In a robot's forearm, a toothed belt drives a hollow shaft. This pulley sits on that shaft's rear end and also carries the rear bearing of a second shaft running inside it. Distances run rearward from the rear face of the hollow shaft's own sealed bearing (50 × 72 × 12), which is flush with the housing wall.

- Hollow shaft: 50.01 mm diameter, reaching 19 mm. Its key is 6 mm wide, stands 1.5 mm proud and lies from 1 to 15 mm.
- Inner shaft's bearing: 35 × 55 × 10, from 20 to 30 mm. The next pulley starts at 30 mm.
- Belt: HTD 8M, 20 mm wide, centred at 18 mm. The driving pinion has 32 teeth and a flange behind the belt. Ratio 1:1.
- Torque 10 N m, peaks of 25 N m, up to 3,000 rpm.
- 1,000 a year.

A 1:1 ratio fixes 32 teeth, so the toothed rim is 80.1 mm across. The pinion guards the belt's rear edge. This pulley therefore needs only a front flange, 88 mm across and 5 to 7 mm from the wall, which is 1 mm from the belt.

The 60 mm hub in front of the flange presses on the shaft bearing's inner ring and keeps the flange off the wall. That ring ends at about 57 mm. A plain hub's face, 59 mm across inside its broken edge, would overhang the standing seal by 1 mm all round and could rub on it, so the hub's first 1 mm is turned down to 56 mm. The bore is 49.99 mm for 20 mm, a 0.02 mm press on the shaft, then opens to 54.99 mm for the second bearing. The step between them is that bearing's shoulder. The keyway reaches a radius of 26.8 mm, inside the seat's 27.5, so broaching it right through leaves the seat round. About 9 mm of steel remains between that seat and the tooth roots.

Pulley and flange are turned from C45, with the belt grooves milled and the bore ground last, after staking and broaching, so that the stakes can't leave it out of round.

The flange is a separate ring, because a solid one would stop the groove cutter. Even a 5.4 mm end mill, as wide as the groove's root, must keep its centre 2.7 mm off the flange, so the full groove would start at 9.7 mm, and the belt starts at 8 mm. The ring is 88 mm outside, 59.98 mm inside and 2 mm thick, and the 60 mm hub runs on to 7 mm. The grooves are milled right through from 7 to 30 mm, and the ring is then pressed on against the teeth, with 0.02 mm of press, and staked. That also gives the belt its full 1 mm of side room. The model draws ring and pulley as one, as they are once staked.

The part in build123d (millimetres):

```python
"""A4 pulley."""

import math
from functools import cache
from build123d import *

def polar(radius, *angles):
    return [(radius * math.cos(math.radians(a)), radius * math.sin(math.radians(a))) for a in angles]


LEAD_IN = 0.5
PRESS = 0.02
LIGHT_PRESS = 0.01
PULLEY_TEETH = 32
PULLEY_D = 80.1
PULLEY_LONG = 30
GROOVE_D, GROOVE_DEEP, GROOVE_FLARE, GROOVE_TIP = 5.4, 3.6, 7, 0.9  # ISO 13050 H8M
KEYS = {17: (5, 5, 3, 12), 24: (8, 7, 4, 28), 30: (6, 4, 2.5, 14), 32: (10, 8, 5, 40), 35: (6, 4, 2.5, 14), 50: (6, 4, 2.5, 14)}  # DIN 6885: width, height, depth and length


def on_z(z, way=1, x=0, y=0):
    return Plane((x, y, z), x_dir=(1, 0, 0), z_dir=(0, 0, way))


def tight(d):
    """An M6 bore, P6 in small hubs, that grips its shaft or bearing."""
    return d - (LIGHT_PRESS if d > 20 else PRESS)


def outline(corners):
    """A sketch through corners (x, y) or (x, y, radius)."""
    with BuildSketch() as sketch:
        Polygon(*[c[:2] for c in corners], align=None)
        for x, y, radius in (c for c in corners if len(c) == 3 and c[2]):
            fillet(sketch.vertices().sort_by_distance((x, y, 0))[0], radius)
    return sketch.sketch


def oblong(x0, y0, x1, y1, radius=0):
    return outline([(x0, y0, radius), (x1, y0, radius), (x1, y1, radius), (x0, y1, radius)])


def pad(plane, sketch, height, draft=0, mode=Mode.ADD):
    faces = (plane * sketch).faces()
    add([Solid.extrude_taper(f, plane.z_dir * height, draft) if draft else Solid.extrude(f, plane.z_dir * height) for f in faces], mode=mode)


def cut(plane, sketch, height, draft=0):
    pad(plane, sketch, height, draft, Mode.SUBTRACT)


def round_body(plane, profile):
    """A profile of (radius, z) revolved about the plane's z."""
    section = Plane(plane.origin, x_dir=plane.x_dir, z_dir=-plane.y_dir) * outline(profile)
    return Solid.revolve(section.faces()[0], 360, Axis(plane.origin, plane.z_dir))


def revolved(profile, plane=Plane.XY, mode=Mode.ADD):
    add(round_body(plane, profile), mode=mode)


def steps(start, *lengths):
    """A turned contour of (diameter, z) from lengths (diameter, to z)."""
    return [point for (d, end), begin in zip(lengths, [start, *(z for _, z in lengths)]) for point in ((d, begin), (d, end))]


def broken(contour, side):
    """The contour with a lead-in on each square outside corner; side is 1 outside and -1 in a bore."""
    points = [(contour[0][0] - 9 * side, contour[0][1]), *contour, (contour[-1][0] - 9 * side, contour[-1][1])]
    out = []
    for (d0, z0), (d, z), (d1, z1) in zip(points, points[1:], points[2:]):
        rises, falls = z0 == z and d1 == d and side * (d - d0) > 1.5, z1 == z and d0 == d and side * (d - d1) > 1.5
        edge = d - 2 * side * LEAD_IN
        out += [(d, z)] if not d else [(edge, z), (d, z + LEAD_IN)] if rises else [(d, z - LEAD_IN), (edge, z)] if falls else [(d, z)]
    return out


def turned(outer, inner=None):
    bore = broken(inner, -1) if inner else [(0, outer[0][1]), (0, outer[-1][1])]
    revolved([(d / 2, z) for d, z in dict.fromkeys(broken(outer, 1) + bore[::-1])])


def keyway(d, start, end):
    wide, high, depth, _ = KEYS[d]
    cut(on_z(start), oblong(0, -wide / 2, d / 2 + high - depth + 0.3, wide / 2), end - start)


def groove_flank(inset=0):
    """One side of the groove on +x, from its floor outward: where the root's arc ends, and where the tip's begins and ends."""
    root, tip_circle, flare = PULLEY_D / 2 - GROOVE_DEEP + GROOVE_D / 2, PULLEY_D / 2 - GROOVE_TIP, math.radians(GROOVE_FLARE)
    normal = Vector(-math.sin(flare), math.cos(flare))
    tip = Vector(polar(tip_circle, GROOVE_FLARE + math.degrees(math.asin((GROOVE_D / 2 + GROOVE_TIP - root * math.sin(flare)) / tip_circle)))[0])
    return Vector(root - GROOVE_D / 2 + inset, 0), Vector(root, 0) + normal * (GROOVE_D / 2 - inset), tip - normal * (GROOVE_TIP + inset), tip + Vector(polar(GROOVE_TIP + inset, -10)[0])


def belt_grooves(plane, depth):
    floor, root, flank, tip = groove_flank()
    with BuildSketch() as groove:
        with BuildLine():
            RadiusArc(floor, root, GROOVE_D / 2)
            Line(root, flank)
            RadiusArc(flank, tip, -GROOVE_TIP)
            Polyline(tip, tip + Vector(0.07, 0.4), (tip.X + 2, 0))
            mirror(about=Plane.XZ)
        make_face()
    with PolarLocations(0, PULLEY_TEETH):
        add(Solid.extrude((plane * groove.sketch).faces()[0], plane.z_dir * -depth), mode=Mode.SUBTRACT)


@cache
def make_pulley(bore, sliding=False):
    """HTD 8M; z = 0 is the hub's face, against the hollow shaft's bearing, and z runs rearward.
    Bore 50 makes this pulley, with the seat of the inner shaft's bearing; other bores, and sliding, make similar pulleys."""
    with BuildPart() as part:
        inside = steps(0, (tight(bore), 20), (tight(55), PULLEY_LONG)) if bore == 50 else steps(0, (bore + LIGHT_PRESS if sliding else tight(bore), PULLEY_LONG))
        turned(steps(0, (bore + 6, 1), (bore + 10, 7), (PULLEY_D, PULLEY_LONG)), inside)  # the hub's end clears the bearing's seal
        belt_grooves(on_z(PULLEY_LONG), PULLEY_LONG)  # the cutter runs out over the hub
        turned(steps(5, (88, 7)), steps(5, (bore + 8, 7)))  # the flange ring, pressed on and staked; drawn as one with the hub, so it starts inside it
        keyway(bore, 0, PULLEY_LONG)
    return part.part


result = make_pulley(50)
```
